If a reversing carrier backs into its operator, a swinging frame behind the control console trips the drive, and this is the surface that the body meets at console height. From the frame's pivot axis, the console's back is 19 mm behind and its sides are 190 mm each way from the middle; two 5 mm arms, 171 mm each way, end 64.5 mm behind the pivot and stand between 62 and 84 mm below it. On the console's back, 135 mm to one side of the middle and at the pivot's height, a throttle lever reaches 103 mm behind the pivot. The frame swings 23 degrees forward and has 0.75 mm of end play each way, the part should take 100 N spread across its width without a lasting bend, there must be no sharp rear corners, and 300 a year are needed for outdoor use.

A body may meet the console's back or its rear corners, so the part is a U that wraps round both. It is one strip of 2.5 mm S235, laser cut and folded twice, so the rear corners come out rounded. It is painted together with the frame, against rust.

The inside is 390 mm wide. That leaves 5 mm on each side of the console, and still 4.25 mm when the frame has used its end play. Folding needs this room: one degree moves the front end of a 129 mm side by 2.3 mm, so with a gap of 1 mm, or 0.25 mm after end play, it could rub on the console. The back strip lies against the arms' ends and is welded there. It is 25 mm high, which covers the 22 mm of the arms, and the sides widen to 40 mm as they run forward.

On the console's back, the throttle lever reaches up to 36 mm past the strip, so a body in line with it meets the lever first and can push the throttle open. The console's designer is therefore asked to move the throttle to the console's sloping top, with its lever wholly in front of the console's back, which is at least 84 mm farther forward. It has to go about 115 mm to the other side of the middle, since the clutch and gear levers fill the top on this side. The carrier must not go into use until the throttle has moved. Setting the strip back past the lever would not do: its top edge, 60 mm below the pivot, would then be 112 mm behind it and go down nearly twice as far as forward, and clothing that grips it with a friction above 60 / 112 = 0.54 would keep the frame from tripping.

Between the arms the strip spans 342 mm. 100 N spread over it gives 4.3 N m, and 4,300 / 26 mm³ = 164 MPa, below the 235 MPa yield. The margin is modest: about 140 N would bend it for good, which is the price of a light strip with no rib.

CAD program (build123d, mm):

```python
"""Bumper. x runs forward, y across from the middle and z up; the frame's pivot axis is at x = -520, z = 722."""

import math
from build123d import *

def polar(centre, radius, angle):
    return centre[0] + radius * math.cos(math.radians(angle)), centre[1] + radius * math.sin(math.radians(angle))


def bearing_to(a, b):
    return math.degrees(math.atan2(b[1] - a[1], b[0] - a[0]))


GAUGE = 1000
OUT = 115  # GAUGE + OUT - PLINTH_Y is the console's width
SHEET = 2.5
FAR_Y = GAUGE + OUT
PLINTH_Y = 735
PLINTH_W = FAR_Y - PLINTH_Y
BUMPER_X = -587
SIDE = Plane.XZ  # the side view; its normal points to the near side


def path_edges(points, closed):
    """Lines through (x, y) points; a third number rounds that corner."""
    n, ends, edges = len(points), [], []
    for k, point in enumerate(points):
        here, radius = Vector(*point[:2]), point[2] if len(point) > 2 else 0
        if not radius or not closed and k in (0, n - 1):
            ends.append((here, None, here))
            continue
        back, on = ((Vector(*points[j % n][:2]) - here).normalized() for j in (k - 1, k + 1))
        half = math.radians(back.get_angle(on)) / 2
        reach = radius / math.tan(half)
        ends.append((here + back * reach, here + (back + on).normalized() * radius * (1 / math.sin(half) - 1), here + on * reach))
    for k, (start, middle, end) in enumerate(ends):
        if middle is not None:
            edges.append(Edge.make_three_point_arc(start, middle, end))
        if (closed or k < n - 1) and (ends[(k + 1) % n][0] - end).length > 1e-6:
            edges.append(Edge.make_line(end, ends[(k + 1) % n][0]))
    return edges


def facing_up(wire):
    face = Face(wire)
    return face if face.normal_at().Z > 0 else -face


def outline(points):
    return facing_up(Wire(path_edges(points, True)))


def fold(points, t, r):
    """The section of a folded sheet: the points follow one face, and the metal lies to their left; r is the inside radius."""
    ways = [bearing_to(a, b) for a, b in zip(points, points[1:])]
    one, other = [], []
    for point, a, b in zip(points, ways[:1] + ways, ways + ways[-1:]):
        turn = (b - a + 180) % 360 - 180
        one.append((*point, bool(turn) * (r + t * (turn > 0))))
        other.append((*polar(point, t / math.cos(math.radians(turn / 2)), a + 90 + turn / 2), bool(turn) * (r + t * (turn < 0))))
    return outline(one + other[::-1])


BUMPER_HALF = PLINTH_W / 2 + 5 + SHEET  # 5 beside the console, for the frame's end play and the error of folding

face = [(BUMPER_X - 1, 637), (-575, 637), (-544, 641), (-458, 641, 2), (-492, 681, 6), (-548, 681, 10), (-578, 662), (BUMPER_X - 1, 662)]
with BuildPart() as bumper:
    extrude(Plane.XY.offset(630) * fold([(-450, BUMPER_HALF), (BUMPER_X, BUMPER_HALF), (BUMPER_X, -BUMPER_HALF), (-450, -BUMPER_HALF)], SHEET, SHEET), 60, dir=(0, 0, 1))
    extrude(SIDE * outline(face), PLINTH_W, both=True, mode=Mode.INTERSECT)

result = bumper.part
```
